Design the seat for the lid of a polar rover's hull. It closes the top edge of the welded aluminium walls and takes the lid's screws and a soft seal.

Take the centre of the opening as datum. At this height the walls measure 616.5 x 1,008.6 mm outside. The lid is 614 x 1,006 and has 22 M6 screws on a rectangle of 584 x 976: five along each short side and eight along each long one, corners included. An insulation block of 544 x 936 hangs under the lid and must pass through the seat. Six 25.4 mm square frame posts end under it, 294 to either side, in the middle and 462 fore and aft.

The seal is 32 mm wide and pushes back with 25 kPa, which is 0.8 N per mm of its length. Water that gets down a screw must not reach the inside. The lid comes off often, in gloves, at -40 °C. One a year.

A flat ring does this: 616 x 1,008 mm outside, just inside the walls' outer faces, so that the weld has an edge to run along. The opening of 550 x 942 clears the insulation by 3 mm all round and leaves a 33 mm band for the seal.

It is laser-cut from 2.28 mm 5052-H32, which welds to the walls. Between screws up to 146 mm apart, the band alone, built in at each screw, would bow 0.8 x 146⁴ / (384 x 70,000 x 32.6) = 0.4 mm under the seal. The weld to the wall reduces that further.

The 22 holes are 8.7 mm, for clinch nuts with closed ends. They give steel threads for frequent use, and no water passes them. The inner corners have a 10 mm radius.

The model, in build123d:

```python
"""Lid flange."""

from build123d import *

RING_T = 2.28
CLINCH_HOLE = {4: 5.4, 5: 6.4, 6: 8.7}
HALF_WIDTH = 307
HALF_LENGTH = 503
RING_W = 32
LID_EDGE = 15
LID_ACROSS = 5
LID_ALONG = 8


def lid_screws():
    """Place and heading of each lid screw; the heads line up with the edge."""
    x, y = HALF_WIDTH - LID_EDGE, HALF_LENGTH - LID_EDGE
    sides = [(s * x, -y + 2 * y * k / (LID_ALONG - 1), 90) for s in (-1, 1) for k in range(1, LID_ALONG - 1)]
    ends = [(-x + 2 * x * k / (LID_ACROSS - 1), s * y, 0) for s in (-1, 1) for k in range(1, LID_ACROSS - 1)]
    return sides + ends + [(a * x, b * y, -45 * a * b) for a in (-1, 1) for b in (-1, 1)]


LID_HOLES = [(x, y) for x, y, _ in lid_screws()]


def discs(places, d, plane=Plane.XY):
    with BuildSketch(plane) as sketch:
        with Locations(*places):
            Circle(d / 2)
    return sketch.sketch


def pierce(places, d, plane=Plane.XY, reach=10):
    """Through holes in the sheet that lies at the plane."""
    extrude(discs(places, d, plane), amount=reach, both=True, mode=Mode.SUBTRACT)


def block(w, l, z0, z1, places=((0, 0),), r=0, mode=Mode.ADD):
    with BuildSketch(Plane.XY.offset(z0)) as sketch:
        with Locations(*places):
            RectangleRounded(w, l, r) if r else Rectangle(w, l)
    extrude(sketch.sketch, amount=z1 - z0, mode=mode)


half_x = HALF_WIDTH + 1
half_y = HALF_LENGTH + 1
t = RING_T
hole = CLINCH_HOLE[6]

with BuildPart() as part:
    block(2 * half_x, 2 * half_y, 0, t, r=2)
    block(2 * (HALF_WIDTH - RING_W), 2 * (HALF_LENGTH - RING_W), 0, t, r=10, mode=Mode.SUBTRACT)
    pierce(LID_HOLES, hole)

result = part.part
```
